This hub passes the drive from a worm wheel to a boring bar that slides through it: 6,000 N m at peak, in an oil bath. 20 a year.

All positions are from the wheel's mid-plane.
- **Bar:** 203.12 mm, with a key 47.95 wide and 215 long whose top is at radius 111.8.
- **Wheel:** bronze, 66 wide, bore 260, with twelve M8 threads and six 10 mm dowels on radius 140, entered from one side.
- **Bearings:** two tapered roller bearings, bore 247.65, 22.2 wide, inner faces at ±70. They are pressed on from the ends.
- **Seals:** for a 247.65 shaft, from 105 to 121 each side.
- **Locking rings:** a slit wedge enters each end, 212 mm across at the face and 208 at 20 mm deep, drawn in by eight M8 screws on radius 116. The end faces are at ±126.5.

The bearings have to pass over the seal lands on their way in, and that orders the diameters. The lands are 247.55 mm, so a bearing slides over them. The seats are 247.69 and grip it by 0.04. Shoulders of about 260 stop the bearings at ±70.

A 304 mm flange, 20 thick, takes the wheel's screws and dowels. The dowels carry the torque: 6,000 / (6 × 0.14) = 7.1 kN each, or 91 MPa in a 10 mm pin. The screws only clamp.

The 203.2 bore slides on the bar, with a taper at each end for the wedges. The keyway is 48 wide and reaches radius 112, which leaves 9.2 mm of wall between its corners and the seal land. The key's flank sees about 20 MPa.

The material is 42CrMo4, turned, with the keyway cut through and the seats ground. The seal lands are plunge-ground as well, to Ra 0.2 to 0.8 µm, because the fine spiral that turning leaves can pump oil out under the lips.

The part in FreeCAD (millimetres):

```python
"""Wheel carrier."""

import math

import FreeCAD as App
import Part
from FreeCAD import Vector

PITCH = 1.25
RUN = 0.05
RING_GRIP = 0.04

BORE = 203.2
GROOVE_W = 48
KEY_TOP = 112
BEARING_W = 22.2
DRIVE_FACE = 126.5
WHEEL_W = 66
HUB_D = 247.65
HUB_BEARING_AT = 70
WHEEL_FLANGE = -WHEEL_W / 2 - 20
HUB_LAND = HUB_D - 0.1


def polar_points(radius, start, count, z):
    angles = [math.radians(start + i * 360 / count) for i in range(count)]
    return [Vector(radius * math.cos(a), radius * math.sin(a), z) for a in angles]


# The hub that slides on the bar and carries the worm wheel; the cones pass clear over the seals' lands
end, seat, land, fit = DRIVE_FACE, HUB_BEARING_AT, HUB_BEARING_AT + BEARING_W + 2, HUB_D + RING_GRIP

# (diameter, z), up the outside and back down the bore
profile = [
    (HUB_LAND - 3, -end),
    (HUB_LAND, 4 - end),
    (HUB_LAND, -land),
    (fit, -land),
    (fit, -seat),
    (260, -seat),
    (260, WHEEL_FLANGE),
    (304, WHEEL_FLANGE),
    (304, -WHEEL_W / 2),
    (260 - 2 * RUN, -WHEEL_W / 2),
    (260 - 2 * RUN, seat),
    (fit, seat),
    (fit, land),
    (HUB_LAND, land),
    (HUB_LAND, end - 4),
    (HUB_LAND - 3, end),
    (212, end),
    (208, end - 20),
    (BORE, end - 20),
    (BORE, 20 - end),
    (208, 20 - end),
    (212, -end),
]
points = [Vector(d / 2, 0, z) for d, z in profile]
section = Part.Face(Part.makePolygon(points + points[:1]))
body = section.revolve(Vector(0, 0, 0), Vector(0, 0, 1), 360)

keyway = Part.makeBox(KEY_TOP, GROOVE_W, 2 * end, Vector(0, -GROOVE_W / 2, -end))
body = body.cut(keyway)

# Wheel bolts and dowels, through the flange
wheel_bolts = [Part.makeCylinder(9 / 2, 20, p) for p in polar_points(140, 0, 12, WHEEL_FLANGE)]
wheel_dowels = [Part.makeCylinder(10 / 2, 20, p) for p in polar_points(140, 15, 6, WHEEL_FLANGE)]
body = body.cut(wheel_bolts).cut(wheel_dowels)

# Tapped M8 holes for the ring bolts in both ends, with the tapping drill running on below the thread
for side in (1, -1):
    ring_bolts = polar_points(116, 22.5, 8, side * end)
    inward = Vector(0, 0, -side)
    threads = [Part.makeCylinder(8 / 2, 18, p, inward) for p in ring_bolts]
    drills = [Part.makeCylinder((8 - PITCH) / 2, 18 + 3 * PITCH, p, inward) for p in ring_bolts]
    body = body.cut(threads).cut(drills)

result = body
Part.show(result)
```
